This cover hangs a micro servo in a model car and carries its output bearing. Origin: middle of its seam, which is also the mounting face; z up.

Below is a deck 21.6 x 10.9 mm and 0.4 high, cut away round the corners (±10.25, ±4.9). Screws of 1.2 mm rise at (−10.25, −4.9) and (10.25, 4.9) to z = 3.6.

At x = 5.2 turns the output gear: 10.52 across, z = 4.15 to 7.4, with a 4.15 journal. Round the journal is a recess to radius 3.45, floor at z = 5.15. A 30° lug reaches in to radius 2.8, toward +x at neutral; stop it at ±95°. Below it runs a 10.64 wheel.

At x = −1.4 a 1 mm pin ends at z = 8.3. Its gear is 10.54 across to z = 3.95, then 4.19 to z = 7.4, and must be kept down. At x = −6.4 the motor's pinion, 3 mm across, ends at z = 2.25; round it the deck rises to z = 0.7, out to x = −10.2 and y = ±4.5.

The chassis has a 23.2 x 12.4 opening and 2 mm screws 28.7 apart. The teeth push with 43 N, the horn with 19 N at z = 11.8. Yearly need: 500,000.

The wheels are nearly as wide as the deck, so the side walls are scalloped round them and fall to about 0.45 mm in the tower. PA6 fills that, moulded with 0.5° draft.

The output bearing is a sleeve that hangs into the gear's recess. That makes it 3.4 mm long and brings it level with the teeth, where the 43 N acts. Its bore is 4.23 mm, for 0.08 mm of play, and its end keeps the gear down. A 140° arc on the sleeve, opposite the neutral lug, stops it at 95° each way.

The pin's seat is 1.02 mm wide and ends at z = 8.4, where a boss 0.4 mm high closes it. The pad round the seat holds the pin's gear down with 0.05 mm of play.

Two tabs, 1.8 mm thick and 10 mm wide, span 32.6 mm and have 2.1 mm holes. The case screws cut their thread in 0.95 mm pilot holes.

The part in CadQuery (millimetres):

```python
"""Top cover. Origin: the middle of the upper seam."""

from math import cos, radians, sin, sqrt, tan
import cadquery as cq

OUTPUT_X = 5.2
PIN_CENTRES = 6.6  # output to gear pin
PIN_X = OUTPUT_X - PIN_CENTRES
CASE_L, CASE_W = 22.9, 12.2  # at the lower seam, where it is widest
CORNER_R = 0.5
EDGE_R = 0.25
WALL, INNER_R = 1, 0.3
DRAFT = 0.5
SLOPE = tan(radians(DRAFT))
FIT = 0.05  # a side, where one piece locates another
CLEAR = 0.15  # between faces that must not meet
LEAD_IN = 0.15
LOWER_SEAM, UPPER_SEAM, CASE_TOP, TOWER_TOP = 3.5, 13.2, 18.6, 21.6
MIDDLE_H = UPPER_SEAM - LOWER_SEAM
TOWER_ROOF = 20.75  # its underside
COVER_INSET = MIDDLE_H * SLOPE  # what the draft takes off between the seams
TAB_SPAN, TAB_W, TAB_T, TAB_CORNER_R, TAB_ROOT_R = 32.6, 10, 1.8, 0.6, 0.35
TAB_HOLE_D, TAB_HOLE_PITCH = 2.1, 28.7  # for two 2 mm mounting screws
BIG_LOBE_R, SMALL_LOBE_R, LOBE_BLEND_R, TOWER_FOOT_R = 5.95, 3.05, 1, 0.2
LOBE_FLATS = 11.8
RIM_D, RIM_H = 5.7, 0.2
BOSS_D, BOSS_H, BOSS_EDGE_R = 2.4, 0.4, 0.15
DIMPLE_X, DIMPLE_D, DIMPLE_DEPTH, PIP_D = 0.7, 1.6, 0.2, 0.6
LABEL_X, LABEL_L, LABEL_W, LABEL_DEPTH, LABEL_R = -8, 5.7, 10.2, 0.15, 0.4
WHEEL_ROOM_R, PINION_ROOM_R = 5.5, 2.4
LIP_T = 0.5  # the cover's rim round the deck
SLEEVE_R = 2.7  # the output's bearing reaches down into its wheel, to the level of the teeth
STOP_AT, STOP_R = 95, 3.35
PIN_SEAT_PLAY, PIN_SEAT_TOP = 0.02, 21.6
DECK_TOP = 13.6
SCREW_X, SCREW_Y = 10.25, 4.9
SCREW_PILOT_D = 0.95
SCREW_PILOT_DEPTH = 4.3
POST_R = 1.5
SCREWS = [(-SCREW_X, -SCREW_Y), (SCREW_X, SCREW_Y)]
PEGS = [(-SCREW_X, SCREW_Y), (SCREW_X, -SCREW_Y)]
STAGE_Z, STAGE_FACE = 17.35, 3.25  # third gear to output
HUB_D = 2.3  # thrust collars
END_PLAY = 0.05  # of each gear
BORE_LEAD_IN = 0.1
TRAIN_TOP = STAGE_Z + STAGE_FACE
PIN_D = 1
JOURNAL_D, JOURNAL_RUN = 4.15, 0.08
WEB_T = 1
LUG_ARC = 30


def level(z, x=0):
    return cq.Workplane("XY", origin=(x, 0, z))


def polar(r, angle):
    return r * cos(angle), r * sin(angle)


def edges_at(part, z):
    return part.edges().filter(lambda e: abs(e.BoundingBox().zmin - z) + abs(e.BoundingBox().zmax - z) < 1e-3)


def rounded_rect(length, width, r):
    return cq.Sketch().rect(length, width).vertices().fillet(r).reset()


def case_outline(inset):
    return rounded_rect(CASE_L - 2 * inset, CASE_W - 2 * inset, CORNER_R)


def room_outline(inset, post_r=POST_R):
    """The inside of the case, between its four corner posts."""
    l, w = CASE_L / 2 - inset, CASE_W / 2 - inset
    x = SCREW_X - sqrt(post_r**2 - (w - SCREW_Y) ** 2)
    y = SCREW_Y - sqrt(post_r**2 - (l - SCREW_X) ** 2)
    outline = (
        cq.Workplane("XY")
        .moveTo(-x, -w)
        .lineTo(x, -w)
        .radiusArc((l, -y), post_r)
        .lineTo(l, y)
        .radiusArc((x, w), post_r)
        .lineTo(-x, w)
        .radiusArc((-l, y), post_r)
        .lineTo(-l, -y)
        .radiusArc((-x, -w), post_r)
        .close()
    )
    return cq.Sketch().face(outline.val()).vertices().fillet(CORNER_R).reset()


def lead_in(d, x, y, z, size=BORE_LEAD_IN):
    """The cone that eases the mouth of a hole at height z; the hole runs up from there."""
    return cq.Solid.makeCone(d / 2 + size, d / 2 - size, 2 * size, cq.Vector(x, y, z))


def room(outline, height):
    """A drafted room above z = 0, rounded where its walls meet its roof."""
    return level(0).placeSketch(outline).extrude(height, taper=DRAFT).faces(">Z").edges().fillet(INNER_R)


def round_room(x, r, height):
    hollow = cq.Solid.makeCone(r, r - height * SLOPE, height, cq.Vector(x, 0, 0))
    return cq.Workplane(obj=hollow).faces(">Z").edges().fillet(INNER_R)


def tower_outline(z, inset):
    big, small, blend = BIG_LOBE_R - inset, SMALL_LOBE_R - inset, LOBE_BLEND_R + inset
    flat = LOBE_FLATS / 2 - inset

    # centres of the blends between the lobes, and of the rounds at the ends of the flats, from the output
    blend_y = SMALL_LOBE_R + LOBE_BLEND_R
    blend_x = sqrt((BIG_LOBE_R + LOBE_BLEND_R) ** 2 - blend_y**2)
    round_y = LOBE_FLATS / 2 - SMALL_LOBE_R
    round_x = sqrt((BIG_LOBE_R - SMALL_LOBE_R) ** 2 - round_y**2)

    # where these meet the large lobe
    k = big / (BIG_LOBE_R + LOBE_BLEND_R)
    bx, by = k * blend_x, k * blend_y
    k = big / (BIG_LOBE_R - SMALL_LOBE_R)
    rx, ry = k * round_x, k * round_y

    return (
        level(z)
        .moveTo(PIN_X, -small)
        .threePointArc((PIN_X - small, 0), (PIN_X, small))
        .lineTo(OUTPUT_X - blend_x, small)
        .radiusArc((OUTPUT_X - bx, by), -blend)
        .radiusArc((OUTPUT_X - rx, ry), big)
        .radiusArc((OUTPUT_X - round_x, flat), small)
        .lineTo(OUTPUT_X + round_x, flat)
        .radiusArc((OUTPUT_X + rx, ry), small)
        .threePointArc((OUTPUT_X + big, 0), (OUTPUT_X + rx, -ry))
        .radiusArc((OUTPUT_X + round_x, -flat), small)
        .lineTo(OUTPUT_X - round_x, -flat)
        .radiusArc((OUTPUT_X - rx, -ry), small)
        .radiusArc((OUTPUT_X - bx, -by), big)
        .radiusArc((OUTPUT_X - blend_x, -small), -blend)
        .close()
        .val()
    )


def tower_body(foot, top):
    """The large lobe round the output, with a flat on each side, blended into the small one round the gear pin."""
    outlines = [tower_outline(foot, 0), tower_outline(top, (top - foot) * SLOPE)]
    return cq.Workplane(obj=cq.Solid.makeLoft(outlines, True)).faces(">Z").edges().fillet(EDGE_R)


def tower_foot(tower, z):
    """The blend between the tower and the flat top at height z; it runs out at the top's rounded edge."""
    foot = tower.union(level(z - WALL / 2).rect(TAB_SPAN, TAB_SPAN).extrude(WALL / 2))
    foot = edges_at(foot, z).filter(lambda e: e.Length() < TAB_SPAN - 1).fillet(TOWER_FOOT_R)
    return foot.intersect(level(z - WALL / 2).placeSketch(case_outline(COVER_INSET + z * SLOPE + EDGE_R)).extrude(WALL))


top, tower = CASE_TOP - UPPER_SEAM, TOWER_TOP - UPPER_SEAM
roof, floor = TOWER_ROOF - UPPER_SEAM, STAGE_Z + WEB_T - UPPER_SEAM
lobes = tower_body(top - WALL / 2, tower)
cover = level(0).placeSketch(case_outline(COVER_INSET)).extrude(top, taper=DRAFT).faces(">Z").edges().fillet(EDGE_R)

# mounting tabs
cover = cover.union(level(0).placeSketch(rounded_rect(TAB_SPAN, TAB_W, TAB_CORNER_R)).extrude(TAB_T, taper=DRAFT))
cover = edges_at(cover, TAB_T).filter(lambda e: abs(e.Center().x) > CASE_L / 2 + 1).fillet(EDGE_R)
cover = (
    cover.edges()
    .filter(
        lambda e: abs(abs(e.Center().x) - CASE_L / 2) < 0.2
        and abs(e.Center().y) < TAB_W / 2 + FIT
        and 0.1 < e.Center().z < TAB_T + FIT
    )
    .fillet(TAB_ROOT_R)
)
cover = cover.cut(level(0).rarray(TAB_HOLE_PITCH, 1, 2, 1).circle(TAB_HOLE_D / 2).extrude(TAB_T))

# two-lobed tower, with the rim round the shaft and the boss over the gear pin
cover = cover.union(lobes).union(tower_foot(lobes, top))
cover = cover.union(level(tower, OUTPUT_X).circle(RIM_D / 2).extrude(RIM_H).faces(">Z").edges().fillet(RIM_H / 2))
cover = (
    cover.union(level(tower, PIN_X).circle(BOSS_D / 2).extrude(BOSS_H))
    .edges("%CIRCLE")
    .edges(cq.selectors.BoxSelector((PIN_X - FIT, -FIT, tower - FIT), (PIN_X + FIT, FIT, tower + BOSS_H + FIT)))
    .fillet(BOSS_EDGE_R)
)
dimple = cq.Solid.makeCone(
    DIMPLE_D / 2 - DIMPLE_DEPTH, DIMPLE_D / 2, DIMPLE_DEPTH, cq.Vector(DIMPLE_X, 0, tower - DIMPLE_DEPTH)
)
cover = cover.cut(dimple).union(level(tower - DIMPLE_DEPTH, DIMPLE_X).circle(PIP_D / 2).extrude(DIMPLE_DEPTH))
label = rounded_rect(LABEL_L, LABEL_W, LABEL_R)
cover = cover.cut(level(top - LABEL_DEPTH, LABEL_X).placeSketch(label).extrude(LABEL_DEPTH))

# gear room: the side walls are scalloped round the wheels
cover = cover.cut(room(room_outline(COVER_INSET + WALL), top - WALL))
for x, r, high in ((PIN_X, WHEEL_ROOM_R, top - WALL), (OUTPUT_X, WHEEL_ROOM_R, roof), (PIN_X, PINION_ROOM_R, roof)):
    cover = cover.cut(round_room(x, r, high))
cover = cover.cut(level(0).placeSketch(room_outline(COVER_INSET + LIP_T)).extrude(DECK_TOP + CLEAR - UPPER_SEAM))

# the output's bearing: a sleeve in the gear's recess, which also keeps the gear down; the ends of an arc on it stop the lug
stop_end = radians(STOP_AT + LUG_ARC / 2)
stop = (
    level(floor + CLEAR, OUTPUT_X)
    .moveTo(*polar(JOURNAL_D / 2, stop_end))
    .lineTo(*polar(STOP_R, stop_end))
    .threePointArc((-STOP_R, 0), polar(STOP_R, -stop_end))
    .lineTo(*polar(JOURNAL_D / 2, -stop_end))
    .threePointArc((-JOURNAL_D / 2, 0), polar(JOURNAL_D / 2, stop_end))
    .close()
    .extrude(roof - floor - CLEAR)
)
sleeve_z = floor + END_PLAY
cover = (
    cover.union(stop)
    .union(level(sleeve_z, OUTPUT_X).circle(SLEEVE_R).extrude(roof - floor))
    .cut(level(sleeve_z, OUTPUT_X).circle((JOURNAL_D + JOURNAL_RUN) / 2).extrude(tower + RIM_H - floor))
    .cut(lead_in(JOURNAL_D + JOURNAL_RUN, OUTPUT_X, 0, sleeve_z, LEAD_IN))
)

# the gear pin's seat, in a pad that keeps the third gear down; pilot holes of the two screws, and two like them that only core out the other posts
seat_z = TRAIN_TOP + END_PLAY - UPPER_SEAM
cover = (
    cover.union(level(seat_z, PIN_X).circle(HUB_D / 2).extrude(TOWER_ROOF - TRAIN_TOP))
    .cut(level(seat_z, PIN_X).circle((PIN_D + PIN_SEAT_PLAY) / 2).extrude(PIN_SEAT_TOP - TRAIN_TOP - END_PLAY))
    .cut(lead_in(PIN_D + PIN_SEAT_PLAY, PIN_X, 0, seat_z))
)
cover = cover.cut(level(0).pushPoints(SCREWS + PEGS).circle(SCREW_PILOT_D / 2).extrude(SCREW_PILOT_DEPTH))
for x, y in SCREWS + PEGS:
    cover = cover.cut(lead_in(SCREW_PILOT_D, x, y, 0, LEAD_IN))

result = cover
```
